A hollow welded collar wraps round the back of a lifting column and ties its two posts together. Please design its outside wall.

Datum: the lift screw's axis, x toward the work, y across. The wall stands between two 15 mm plates, 70 mm apart, and is welded to both. Their outer edge runs from the arm ends at x = 65 along y = ±525 to the back at x = −470, with corner radii of 25 mm in front and 105 mm behind. The wall must not stand proud of that edge. It also closes the arm ends, in as far as y = ±385, where bolting plates begin. An inner wall ends at x = 59.5.

Tilting loads send up to 250 N of shear through each millimetre of its length (estimate). It stands in a welding shop. We need 24 a year.

The wall keeps two plates apart and carries shear between them, so a strip will do: S235, 5 mm thick and 70 mm high. The shear gives 250 / 5 = 50 MPa, well under the 135 MPa or so at which S235 yields in shear.

One strip makes the whole wall. It is laser-cut, then the two back corners are rolled to an inside radius of 100 mm and the front ones folded to 20 mm. With the sheet's thickness these become 105 and 25 mm outside, so the wall lies flush with the plates all round.

Lying flush, it leaves no ledge for a fillet weld outside, and once the second plate closes the collar, no torch reaches the inside. With square long edges, the weld that must carry the shear would have no groove to fill. Both long edges therefore have a bevel 4 mm deep at 45° on the outside face, cut while the strip is still flat. The filled groove carries 250 / 4 = 63 MPa, still well under 135 MPa.

The folded ends run from y = ±525 in to ±385 and close the arms without separate end pieces. Their inside faces lie at x = 60, which leaves 0.5 mm to the inner wall, so neither holds the other off its line before welding.

The model, in FreeCAD:

```python
"""Collar outer wall."""

import FreeCAD as App
import Part
from FreeCAD import Vector

POST_Y = 310
FLANGE_W = 120
POST_OUT = POST_Y + FLANGE_W / 2
COLLAR_H = 100
COLLAR_OUT = 525
COLLAR_BACK = 470
COLLAR_END = 65
COLLAR_T = 5
COLLAR_BEVEL = 4  # weld groove along both long edges, at 45 degrees; cut before bending
COLLAR_R = 105
COLLAR_END_R = 25
COLLAR_PLATE_T = 15  # top and bottom plate carry the tilt torque round the corners, from post to post
COLLAR_WALL_H = COLLAR_H - 2 * COLLAR_PLATE_T
MOUNT_T = 15
COLLAR_IN = POST_OUT + MOUNT_T


def collar_rim(less=0):
    """A block as high as the wall that fills the collar's rim, less smaller all round."""
    back, end, out = -COLLAR_BACK + less, COLLAR_END - less, COLLAR_OUT - less
    block = Part.makeBox(end - back, 2 * out, COLLAR_WALL_H, Vector(back, -out, 0))
    for x, r in ((end, COLLAR_END_R - less), (back, COLLAR_R - less)):
        corners = [e for e in block.Edges
                   if abs(e.CenterOfMass.x - x) < 0.01 and abs(e.CenterOfMass.z - COLLAR_WALL_H / 2) < 0.01]
        block = block.makeFillet(r, corners)
    return block


outer = collar_rim()
long_edges = [e for e in outer.Edges if abs(e.CenterOfMass.z - COLLAR_WALL_H / 2) > 1]
outer = outer.makeChamfer(COLLAR_BEVEL, long_edges)

# The collar is open at the front, between the posts' mounts
opening = Part.makeBox(2 * COLLAR_END, 2 * COLLAR_IN, COLLAR_WALL_H, Vector(0, -COLLAR_IN, 0))

result = outer.cut(collar_rim(COLLAR_T)).cut(opening)
Part.show(result)
```
